Four of these hold a toy quadcopter off the floor, so 400,000 are needed each year. Measure x along the arm from the aircraft's centre and z from the arm's underside; the floor is at z = -70. The top fits a pocket 3 mm deep, 7.2 mm wide and from x = 42.4 to 55.6 at its top and 56.4 at its rim, and is held by two 1.4 mm screws with 4.6 mm flanges, driven upward at x = 45 and 52. A rotor pod hangs down to z = -20.5 from x = 96 outward, with a lamp below it. The aircraft should stand wide, with its feet about 86 mm out. A hard landing puts 4.4 N upward on one foot. Every gram shortens the flight, and a parent must be able to replace a broken one.

The foot stands some 37 mm outboard of the middle of the section just under the head, so a landing bends the leg there by 4.4 x 37 = 163 N mm. A channel open toward the body handles that cheaply: its two flanks, 0.7 mm thick and about 13 mm deep, give 39 mm³ and about 4 MPa. It narrows toward the ankle as the moment falls, then widens into an 11 mm long foot. Head and sole are 1.2 mm.

PP bends before it breaks, and injection moulding gives the channel in one shot if the tool opens along the arm. Round screw holes would then be undercuts, so both screws share one slot, 1.6 mm wide at its closed end and open at the inboard edge. The screws' flanges bridge it. The screws sit near the two ends of the head: the inner one holds against a landing, the outer one against a foot pushed inward. Six small ridges mark the outer face.

The part in CadQuery (millimetres):

```python
"""Leg."""

import math
import cadquery as cq

DECK = 70  # underside of the arms above the floor
SKIN = 0.7
DRAFT = 1
CLEAR = 1.6
LEG_ROWS = [(0, 42.5, 55.5, 7), (-3, 42.5, 56.3, 7), (-12, 45.5, 61.3, 7), (-22, 52.5, 65.6, 6.8), (-35, 61.5, 71.8, 6.6), (-50, 70.5, 79.6, 6.4), (-60, 76, 90, 6.6), (-66, 79, 92, 6.8), (-DECK, 80.5, 91.5, 6.8)]  # z, inner x, outer x, width
LEG_WALL, LEG_PLATE = SKIN, 1.2
LEG_SCREWS = (45, 52)  # one at each end of the head, so that neither a landing nor a snag levers it out of its socket
LEG_RIBS = (-22, -26.5, -31, -35.5, -40, -44.5)


def tan(degrees):
    return math.tan(math.radians(degrees))


def leg_body(inset=0.0, past=0.0):
    """A leg's outside; with inset its channel, which is open toward the body."""
    rows = LEG_ROWS if not inset else [(-LEG_PLATE, *LEG_ROWS[0][1:]), *LEG_ROWS[1:-1], (-DECK + LEG_PLATE, *LEG_ROWS[-1][1:])]
    sections = []
    for z, inner, outer, width in rows:
        half, nose = width / 2 - inset, outer - inset * (1.5 if -64 < z < -40 else 1.25)
        bevel = 1.3 - inset * 0.5
        lean = (nose - bevel - inner) * tan(DRAFT)
        side = [(inner - past, half + past * tan(DRAFT)), (nose - bevel, half - lean), (nose, half - lean - bevel)]
        rise = tan(0.6) * ((z < -DECK + 2) - (z > -2))  # draft on head and sole
        points = [cq.Vector(x, y, z + (x - inner) * rise) for x, y in (*[(x, -y) for x, y in side], *reversed(side))]
        sections.append(cq.Wire.makePolygon(points, close=True))
    return cq.Workplane(obj=cq.Solid.makeLoft(sections, True))


def leg_outer_x(z):
    high, low = next((a, b) for a, b in zip(LEG_ROWS, LEG_ROWS[1:]) if a[0] >= z >= b[0])
    return high[2] + (low[2] - high[2]) * (z - high[0]) / (low[0] - high[0])


ribs = cq.Workplane("XZ")
for z in LEG_RIBS:
    ribs = ribs.polyline([
        (leg_outer_x(z) - 0.3, z),
        (leg_outer_x(z - 2.6) - 0.3, z - 2.6),
        (leg_outer_x(z - 2.6) + 0.6, z - 2.5),
        (leg_outer_x(z) + 0.5, z - 0.1),
    ]).close()
ribs = ribs.extrude(1.7, both=True)

# fork for the screws, with draft toward its mouth
mouth, end = LEG_ROWS[0][1] - 1, LEG_SCREWS[1]
half = CLEAR / 2 + (end - mouth) * tan(0.6)
fork = (
    cq.Workplane("XY")
    .workplane(offset=1)
    .moveTo(end, CLEAR / 2)
    .lineTo(mouth, half)
    .lineTo(mouth, -half)
    .lineTo(end, -CLEAR / 2)
    .threePointArc((end + CLEAR / 2, 0), (end, CLEAR / 2))
    .close()
    .extrude(-LEG_PLATE - 1.2)
)

result = leg_body().union(ribs).cut(leg_body(LEG_WALL, past=1)).cut(fork)
```
